Inside the hollow steering pivot of a mower's leg, a 20 mm drive shaft runs at 440 rpm in two 6004 bearings, whose outer rings sit against shoulders 73 mm apart in the pivot. This sleeve keeps the inner rings apart by the same distance and passes on the clamp of an M8 bolt at the shaft's end, up to 16 kN; the rings' shoulders are 27 mm across and the pivot's bore is 36 mm. It lives in a closed, dry space, and we need 1,200 a year.

The sleeve only carries compression, so mild steel S235 turned from bar will do. Its length is 73 mm, equal to the distance between the pivot's shoulders. If it were shorter, the bolt would squeeze the bearings against those shoulders.

The outside is 26 mm: the end stays on the inner ring, 27 mm across, and can't rub on the seal. It also leaves 5 mm to the pivot's bore. The bore is 20.2 mm, so the sleeve slides over the shaft.

With edges broken by 0.5 mm, each end bears on a ring of about 25 by 21.2 mm, or 138 mm². At 16 kN that is 116 MPa, half the yield strength. The two ends must be faced parallel, or the clamp would bend the shaft.

CAD program (build123d, mm):

```python
"""Shaft sleeve."""

from math import atan2, cos, tan
from build123d import *

CROSS_Z = 460                    # height of the bevel gearbox's cross shaft
BEVEL_BACK = 50
PIVOT_TOP = 607


def corners(points, shift=0.0):
    """For each inner point (x, y, radius) of a line: start, middle and end of its round, moved to the left by shift."""
    rounds = []
    for a, b, c in zip(points, points[1:], points[2:]):
        at, radius = Vector(b[:2]), b[2] if len(b) > 2 else 0
        into, out = (at - Vector(a[:2])).normalized(), (Vector(c[:2]) - at).normalized()
        turn, mean = atan2(into.cross(out).Z, into.dot(out)), (into + out).normalized()
        back, rise = radius * tan(abs(turn) / 2), radius * (1 / cos(turn / 2) - 1) * (1 if turn > 0 else -1)
        left = [Vector(-way.Y, way.X) for way in (into, mean, out)]
        three = [at - into * back + left[0] * shift, at + left[1] * (rise + shift), at + out * back + left[2] * shift]
        rounds.append(three if radius else [at])
    return rounds


def joined(rounds):
    """The face inside a row of corners and arcs, with straight lines between them."""
    edges = []
    for this, following in zip(rounds, rounds[1:] + rounds[:1]):
        edges += [Edge.make_three_point_arc(*this)] if len(this) == 3 else []
        edges += [Edge.make_line(this[-1], following[0])] if (this[-1] - following[0]).length > 1e-6 else []
    face = Face(Wire(edges))
    return face if face.normal_at().Z > 0 else -face


def outline(*points):
    """A polygon; a third number rounds that corner."""
    return joined(corners([points[-1], *points, points[0]]))


def turned(outside, bore=None, edge=0.5):
    """Half section of a turned piece, from (z, diameter, z, diameter, ..., z) outside and inside; its edges are broken."""
    def stairs(steps):
        return [(steps[i] / 2, steps[i + j]) for i in range(1, len(steps), 2) for j in (-1, 1)]
    points = stairs(outside) + stairs(bore or (outside[0], 0, outside[-1]))[::-1]
    broken = []
    for a, b, c in zip(points[-1:] + points, points, points[1:] + points[:1]):
        into, out = Vector(b) - Vector(a), Vector(c) - Vector(b)
        if edge and b[0] and into.cross(out).Z > 0 and min(into.length, out.length) > 2 * edge:
            broken += [tuple(Vector(b) - into.normalized() * edge)[:2], tuple(Vector(b) + out.normalized() * edge)[:2]]
        else:
            broken.append(b)
    return Plane.XZ * outline(*broken)


outer = 26
inner = 20.2
length = PIVOT_TOP - CROSS_Z - BEVEL_BACK - 24
edge = 0.5

with BuildPart() as part:
    revolve(turned((0, outer, length), (0, inner, length), edge), Axis.Z)

result = part.part
```
